One long side of a roller conveyor, 200 a year. It is 1,020 mm long and, with its opposite side, carries 90 kg of cartons. Positions are in mm from the stop end and up from the tops of the legs. Legs: 50 square, centred at 100 and 790, 29 in from the outer face, and screwed to tabs that are later welded under the side. Thirteen roller axles, tapped M8, at 54 and every 76 after it, 150 up; roller tops are at 175, and the roller ends run 4 inside the web. These are held by M6 screws from outside, with no access behind: end stop (22; 60, 105), guide brackets (125 and 415; 78, 118), roller guard (168, 548, 928; 150), post (527; 73, 100, 127), earth (400; 40), and a hatch on a 110 × 50 pattern around (315, 52), through which belts are changed. A control box takes M6 screws from inside, 180 × 60 around (735, 60), with a Ø20 cable hole in their middle.

I fold the side from 3 mm S235: a web 162 mm high and a 52 mm flange turned inward at the bottom, which sits on the legs. Cartons and rollers load its whole length with about 550 N, and the legs stand 690 mm apart. That bends it by some 32 N m, under 4 MPa even through the belt window. The thickness is there for the fastenings.

With no access behind, each outside M6 screw needs a fixed thread, so the web has 17 holes of Ø8.7 for pressed-in nuts. The control box's four holes are plain Ø6.6, since its screws come from within.

The post's top hole is at 120, not at the brief's 127, where its nut would rub on a roller. The nut is 4 mm high, which is all the room the roller ends leave, and at 127 it would reach to 23.1 mm from the axle at 510, while the roller's radius is 25 mm. At 120, nut and roller pass 4 mm apart. I ask the designer of the post's arm to bring the top hole of its foot down by the same 7 mm.

The rollers hang in Ø9 holes, and their axles tie the two sides together. The web ends 12 mm above the axles. That leaves 7.5 mm of steel over each hole and keeps the edge 13 mm below the cartons. The belt window is 86 × 54 mm, between the hatch's left and right screws.

CAD program (FreeCAD, mm):

```python
"""Near side, drawn where it stands in the conveyor, with y from the conveyor's centre line: the stop end is at x = 1630, the tops of the legs at z = 340 and the outer face at y = -325."""

import math

import FreeCAD as App
import Part
from FreeCAD import Vector

CLEAR = {3: 3.4, 4: 4.5, 5: 5.5, 6: 6.6, 8: 9, 10: 11, 12: 13.5, 16: 17.5}
CLINCH = {4: (5.4, 7.9, 2), 5: (6.4, 8.7, 2), 6: (8.7, 11, 4)}  # self-clinching nuts: hole, body and its height
CONV_X0 = 1630
CONV_X1 = 2650
CONV_HALF = 325
SIDE_Z0, SIDE_Z1, SIDE_T, SIDE_FLANGE = 340, 502, 3, 52
ROLLER_Z = 490
ROLLER_X = 1684
ROLLER_PITCH = 76
ROLLERS = 13
STOP_SCREW_Z = (400, 445)
BRACKET_X = {-1: (1755, 2045), 1: (1840, 2235, 2525)}
BRACKET_Z = (418, 458)
BELT_HATCH, BELT_HATCH_X, BELT_HATCH_Z, BELT_HATCH_SCREWS = (136, 84), 1945, 392, (110, 50)
BOX_X = 2365
BOX_SCREWS = (180, 60)
BOX_SCREW_Z, SIDE_EARTH = 400, (2030, 380)
POST = 30
POST_X = 2215
POST_ARM_Z = 440
POST_ARM_T = 6
POST_ARM_FOOT = 55
POST_ARM_PITCH = 54
POST_TOP_SCREW_Z = 460  # low enough for its nut to clear the roller beside it


def grid(a, b):
    return [(x * a / 2, y * b / 2) for x in (-1, 1) for y in (-1, 1)]


def bent_section(side, t, radius):
    """Sheet of thickness t, bent to that inner radius."""
    def at(inward, up):
        return Vector(CONV_X0, side * (CONV_HALF - inward), SIDE_Z0 + up)

    c = t + radius  # the bend's centre, from both outer faces
    outer_mid = c - c * math.sqrt(0.5)
    inner_mid = c - radius * math.sqrt(0.5)
    height = SIDE_Z1 - SIDE_Z0
    edges = [
        Part.LineSegment(at(0, height), at(0, c)),
        Part.Arc(at(0, c), at(outer_mid, outer_mid), at(c, 0)),
        Part.LineSegment(at(c, 0), at(SIDE_FLANGE, 0)),
        Part.LineSegment(at(SIDE_FLANGE, 0), at(SIDE_FLANGE, t)),
        Part.LineSegment(at(SIDE_FLANGE, t), at(c, t)),
        Part.Arc(at(c, t), at(inner_mid, inner_mid), at(t, c)),
        Part.LineSegment(at(t, c), at(t, height)),
        Part.LineSegment(at(t, height), at(0, height)),
    ]
    return Part.Face(Part.Wire([e.toShape() for e in edges]))


def bores(side, points, d):
    """Cylinders right through the wall at these x and z."""
    return [
        Part.makeCylinder(d / 2, SIDE_T + 2, Vector(x, side * (CONV_HALF + 1), z), Vector(0, -side, 0))
        for x, z in points
    ]


ROLLER_XS = [ROLLER_X + k * ROLLER_PITCH for k in range(ROLLERS)]
STOP_SCREW_X = CONV_X0 + 22
POST_ARM_X = POST_X - POST / 2 - POST_ARM_T
POST_ARM_SCREW = POST_ARM_X - POST_ARM_FOOT + 18
POST_FOOT_Z3 = [POST_ARM_Z - POST_ARM_PITCH / 2, POST_ARM_Z, POST_TOP_SCREW_Z]
BELT_HATCH_HOLES = [(BELT_HATCH_X + x, BELT_HATCH_Z + z) for x, z in grid(*BELT_HATCH_SCREWS)]
BOX_HOLES = [(BOX_X + x, BOX_SCREW_Z + z) for x, z in grid(*BOX_SCREWS)]
GUARD_HOLES = [(ROLLER_XS[k] + ROLLER_PITCH / 2, ROLLER_Z) for k in (1, 6, 11)]


def side_threads(side):
    """The M6 nuts of a side: end stop, guide brackets, and on the near one the belts' hatch and guard, the earthing screw and the post's arm."""
    near = BELT_HATCH_HOLES + GUARD_HOLES + [SIDE_EARTH] + [(POST_ARM_SCREW, z) for z in POST_FOOT_Z3] if side < 0 else []
    return [(STOP_SCREW_X, z) for z in STOP_SCREW_Z] + [(x, z) for x in BRACKET_X[side] for z in BRACKET_Z] + near


side = -1

sheet = bent_section(side, SIDE_T, SIDE_T).extrude(Vector(CONV_X1 - CONV_X0, 0, 0))
holes = bores(side, [(x, ROLLER_Z) for x in ROLLER_XS], CLEAR[8])
holes += bores(side, side_threads(side), CLINCH[6][0])
if side < 0:
    holes += bores(side, BOX_HOLES, CLEAR[6])
    holes += bores(side, [(BOX_X, BOX_SCREW_Z)], 20)  # the motor's lead
    hatch_x, hatch_z = BELT_HATCH[0] - 50, BELT_HATCH[1] - 30
    holes.append(Part.makeBox(
        hatch_x, 4 * SIDE_T, hatch_z,
        Vector(BELT_HATCH_X - hatch_x / 2, side * CONV_HALF - 2 * SIDE_T, BELT_HATCH_Z - hatch_z / 2),
    ))

result = sheet.cut(holes)
Part.show(result)
```
